Design the pressure tube of a hydraulic cylinder for a robot's elbow. Oil acts at 207 bar on a 90 mm piston with guide bands and a double-acting seal, which measures 91.1 mm across before it is squeezed in from the head's end.

Base and head face each other 650 mm apart, and four tie rods press them onto the tube's ends with 230 kN. Each has a pilot of Ø89.92, 7 mm long, that centres the tube. Round it lies an O-ring in a groove that reaches out to Ø96. The nearest thing outside is an oil pipe whose surface is 55.5 mm from the tube's axis.

The piston moves at about 0.1 m/s. Twelve tubes a year, in an oily and gritty hall, under a steel cover.

The O-ring's groove and the oil pipe leave little choice outside: more than Ø96, less than Ø111. I take 110 mm, a wall of 10. At 207 bar the stress at the bore is 20.7 × (55² + 45²) / (55² - 45²) = 105 MPa, comfortable for S355.

The ends bear on the ring between Ø96 and Ø110, about 2,270 mm². The rods' 230 kN makes 101 MPa there, so the ends can be plain, without a flange or thread. That lets me saw the tube from drawn stock, grind both ends square so that the O-rings seal, and hone the bore from both sides for the piston's seal.

Only the head's end needs a lead-in. It is 1.5 mm long at 30° and opens to Ø91.7, so the free seal enters without being cut.

The part in build123d (millimetres):

```python
"""Elbow barrel."""

import math
from collections import namedtuple
from build123d import *

SHOULDER = (-585, 730)
UPPER_LINK = (930, 1670)  # the elbow, from the shoulder
ELBOW = (SHOULDER[0] + UPPER_LINK[0], SHOULDER[1] + UPPER_LINK[1])
HOUSE_PIN = (395, 1120)  # shoulder cylinder, in the turret
BEAK_PIN = (-380, 460)  # its rod, from the shoulder
BRACKET_PIN = (575, 1555)  # elbow cylinder, from the shoulder
FORE_PIN = (-1490, 235)  # its rod, from the elbow
SHOULDER_RANGE = (-40, 36)
ELBOW_RANGE = (-5, 65)
Via = namedtuple("Via", "x y")  # a point that an arc of an outline passes through


def polar(centre, radius, angle):
    return (centre[0] + radius * math.cos(math.radians(angle)), centre[1] + radius * math.sin(math.radians(angle)))


def plus(a, b):
    return (a[0] + b[0], a[1] + b[1])


def turned_by(point, angle):
    return polar((0, 0), math.hypot(*point), math.degrees(math.atan2(point[1], point[0])) + angle)


def outline(*points):
    """A face through points: (x, y) a corner, (x, y, r) a rounded corner, Via(x, y) the middle of an arc."""
    path = []
    for k, point in enumerate(points):
        if len(point) == 2:
            path.append(point)
            continue
        corner = Vector(*point[:2])
        a, b = ((Vector(*points[i % len(points)][:2]) - corner).normalized() for i in (k - 1, k + 1))
        half = math.radians(a.get_angle(b)) / 2
        leg, crown = point[2] / math.tan(half), corner + (a + b).normalized() * (point[2] / math.sin(half) - point[2])
        path += [tuple(corner + a * leg)[:2], Via(crown.X, crown.Y), tuple(corner + b * leg)[:2]]
    edges = []
    for k, point in enumerate(path):
        before, after = Vector(*path[k - 1]), path[(k + 1) % len(path)]
        if isinstance(point, Via):
            edges.append(Edge.make_three_point_arc(before, Vector(*point), Vector(*after)))
        elif not isinstance(after, Via) and math.dist(point, after) > 1e-6:
            edges.append(Edge.make_line(point, after))
    return Face(Wire(edges))


def spin(*profile):
    """Revolves (radius, z) points about the z axis."""
    revolve(Plane.XZ * outline(*profile), Axis.Z)


Ram = namedtuple("Ram", "bore barrel rod flats sleeve tie tie_at pipe_at shortest longest")
EYE_FOOT = 50
OVERRUN = 5
BASE_T = 40
PILOT_L = 7
PISTON_L = 46
MOUTH_L, MOUTH_ANGLE = 1.5, 30  # the barrel's lead-in for the piston's seal
REACH_PINS = (plus(SHOULDER, BRACKET_PIN), plus(ELBOW, FORE_PIN))


def lift_length(angle):
    return math.dist(HOUSE_PIN, plus(SHOULDER, turned_by(BEAK_PIN, angle)))


def reach_length(angle):
    return math.dist(REACH_PINS[0], plus(ELBOW, turned_by(FORE_PIN, -angle)))


def end_lengths(length, limits):
    return math.floor(length(limits[0])) - OVERRUN, math.ceil(length(limits[1])) + OVERRUN


LIFT = Ram(115, 130, 70, 60, 140, 16, (48, 56.5), (59.5, 40), *end_lengths(lift_length, SHOULDER_RANGE))
REACH = Ram(90, 110, 55, 46, 120, 12, (38, 49), (49.5, 36.5), *end_lengths(reach_length, ELBOW_RANGE))
BARREL_Z = EYE_FOOT + BASE_T
BARREL_END = BARREL_Z + 2 * PILOT_L + PISTON_L + LIFT.longest - LIFT.shortest
ram = REACH

r, mouth = ram.bore / 2, MOUTH_L * math.tan(math.radians(MOUTH_ANGLE))
with BuildPart() as part:
    spin((r, BARREL_Z), (r, BARREL_END - MOUTH_L), (r + mouth, BARREL_END), (ram.barrel / 2, BARREL_END), (ram.barrel / 2, BARREL_Z))

result = part.part
```
